The output of a hosed-down servo turns at 71 rpm, carries 2.63 N m at stall with 132 N sideways on its horn, and is driven at 3:1 by an 11-tooth pinion, module 0.5, shift 0.35, tip 6.8 mm, 11.05 mm away. Heights start at the underside of a 6 x 13 x 3.5 bearing, whose inner ring sits on a fixed stub: the pinion spans 1.55 to 5.5, a 15.3 mm wheel on its axis 5.5 to 7.7, a fixed 6 x 10 x 2.5 bearing 8.0 to 10.5, a 6 x 1 O-ring 10.6 to 11.6, and the cover ends at 12.7. Horns need a 25-tooth spline of module 0.22, 5.9 mm across, with its tip at 17.0 and an M3 thread; the housing is 17.5 mm wide inside, the finest gear cutter is module 0.3, and 200,000 are needed a year.

The spline is too fine for the cutters, so the part is metal injection moulded in 420 stainless with the spline in the mould. It is then turned, tapped, hobbed, hardened at the teeth and ground where bearings run.

Thirty-three teeth give 3:1. Their 17.2 mm tip fits the housing, and the 4 mm width covers 3.65 mm of the pinion. The lower bearing sits inside the gear, close under the tooth force, with 1 mm of metal between its ring and the tooth roots. A skirt reaches 1.2 mm below the teeth to hold the rest of the ring. The seat's floor is relieved inside 11.4 mm, so it touches only the outer ring.

One plain 5.99 mm journal carries the upper bearing and the O-ring, ground in one holding with the lower seat. The 6.4 mm shoulder below it leaves 0.15 mm of float. At the spline's root, 5.04 mm across round the M3 hole, stall gives about 120 MPa of shear.

The model, in build123d:

```python
"""Output gear, with its underside at z = 0. The heights named _Z count from the servo's base, 29.2 mm lower."""

import math
from collections import namedtuple
from build123d import *

LEAD_IN = 0.3
Gear = namedtuple("Gear", "module teeth shift tip backlash phase angle", defaults=[0, 20])  # phase: pitches by which a wheel is turned to be in mesh
OUTPUT_WHEEL = Gear(0.5, 33, -0.25, 17.2, 0.015)
TOOTH_CHAMFER = 0.15
WHEEL_CHAMFER = 0.1
SPLINE = Gear(0.22, 25, 0.2, 5.9, 0.03, angle=30)  # 25T servo spline
SPLINE_Z, TIP_Z, HORN_THREAD, TAP_DRILL = 41.2, 46.2, 3, 2.5
THREAD_DEPTH, TAP_DRILL_DEPTH = 6, 8
OUTPUT_Z, SKIRT_D, SKIRT_H, OUTPUT_T, OUTPUT_SHOULDER_D = 29.2, 14.9, 1.2, 4, 6.4  # the skirt sets the lower bearing partly below the mesh
Bearing = namedtuple("Bearing", "bore outside width race")
LOWER_BEARING = Bearing(6, 13, 3.5, 1)
UPPER_BEARING_Z, BEARING_PRESS, LOWER_RELIEF_D, LOWER_RELIEF = 37.2, 0.01, 11.4, 0.2
JOURNAL_D, OUTPUT_FLOAT = 5.99, 0.15  # the float lies under the upper bearing


def polar(radius, angle):
    return radius * math.cos(angle), radius * math.sin(angle)


def turned(*points):
    """Half section of a round piece from (diameter, z) corners."""
    with BuildSketch(Plane.XZ) as half:
        with BuildLine():
            Polyline(*[(d / 2, z) for d, z in points], close=True)
        make_face()
    return half.sketch


def root_d(gear):
    return gear.module * (gear.teeth - 2.5 + 2 * gear.shift)


def half_tooth(gear, radius):
    """Half the angle that a tooth takes at this radius."""
    pressure, pitch_r = math.radians(gear.angle), gear.module * gear.teeth / 2
    here = math.acos(min(1, pitch_r * math.cos(pressure) / radius))
    at_pitch = (math.pi / 2 + 2 * gear.shift * math.tan(pressure)) / gear.teeth - gear.backlash / (2 * pitch_r)
    return at_pitch + (math.tan(pressure) - pressure) - (math.tan(here) - here)


def tooth_gaps(gear, z=0):
    """The gaps between a gear's teeth; a tooth stands on +X."""
    root, tip = root_d(gear) / 2, gear.tip / 2 + 0.02
    foot = root + gear.module / 4
    start = max(foot, gear.module * gear.teeth / 2 * math.cos(math.radians(gear.angle)))
    step = 2 * math.pi / gear.teeth
    with BuildSketch() as gap:
        with BuildLine():
            flanks = [[polar(r, step / 2 + side * (step / 2 - half_tooth(gear, r))) for r in (foot, start, 0.6 * start + 0.4 * tip, tip)] for side in (-1, 1)]
            for flank in flanks:
                if start > foot:
                    Line(*flank[:2])
                ThreePointArc(*flank[1:])
            ThreePointArc(flanks[0][0], polar(root, step / 2), flanks[1][0])
            Polyline(flanks[0][-1], polar(tip + gear.module, step / 2), flanks[1][-1])
        make_face()
    return Sketch([Location((0, 0, z), 360 * k / gear.teeth) * gap.face() for k in range(gear.teeth)])


def plain_outline(d, height, edge=TOOTH_CHAMFER):
    return [(d - 2 * edge, 0), (d, edge), (d, height - edge), (d - 2 * edge, height)]


def output_outline():
    """The output gear's blank from its underside to the spline's tip. One plain journal carries the upper bearing and the seal."""
    wheel = [(d, SKIRT_H + z) for d, z in plain_outline(OUTPUT_WHEEL.tip, OUTPUT_T)]
    shoulder, spline_z, tip = (z - OUTPUT_Z for z in (UPPER_BEARING_Z - OUTPUT_FLOAT, SPLINE_Z, TIP_Z))
    return [(SKIRT_D - 2 * WHEEL_CHAMFER, 0), (SKIRT_D, WHEEL_CHAMFER), (SKIRT_D, SKIRT_H), *wheel, (OUTPUT_SHOULDER_D, SKIRT_H + OUTPUT_T), (OUTPUT_SHOULDER_D, shoulder),
            (JOURNAL_D, shoulder), (JOURNAL_D, spline_z - 0.2), (SPLINE.tip, spline_z), (SPLINE.tip, tip - LEAD_IN), (SPLINE.tip - 2 * LEAD_IN, tip)]


def output_recess():
    """The lower bearing's seat, from the axis to its mouth; the floor touches the outer ring only."""
    seat, depth = LOWER_BEARING.outside - BEARING_PRESS, LOWER_BEARING.width
    return [(0, depth + LOWER_RELIEF), (LOWER_RELIEF_D, depth + LOWER_RELIEF), (LOWER_RELIEF_D, depth), (seat, depth), (seat, LEAD_IN), (seat + 2 * LEAD_IN, 0)]


tip = TIP_Z - OUTPUT_Z
point = TAP_DRILL / 2 / math.tan(math.radians(70))
horn_hole = [(HORN_THREAD + 0.5, tip), (HORN_THREAD, tip - 0.25), (HORN_THREAD, tip - THREAD_DEPTH), (TAP_DRILL, tip - THREAD_DEPTH),
             (TAP_DRILL, tip - TAP_DRILL_DEPTH), (0, tip - TAP_DRILL_DEPTH - point)]
with BuildPart() as gear:
    revolve(turned(*output_outline(), *horn_hole, *output_recess()), Axis.Z)
    extrude(tooth_gaps(OUTPUT_WHEEL, SKIRT_H), OUTPUT_T, dir=(0, 0, 1), mode=Mode.SUBTRACT)
    extrude(tooth_gaps(SPLINE, SPLINE_Z - OUTPUT_Z), TIP_Z - SPLINE_Z, dir=(0, 0, 1), mode=Mode.SUBTRACT)

result = gear.part
```
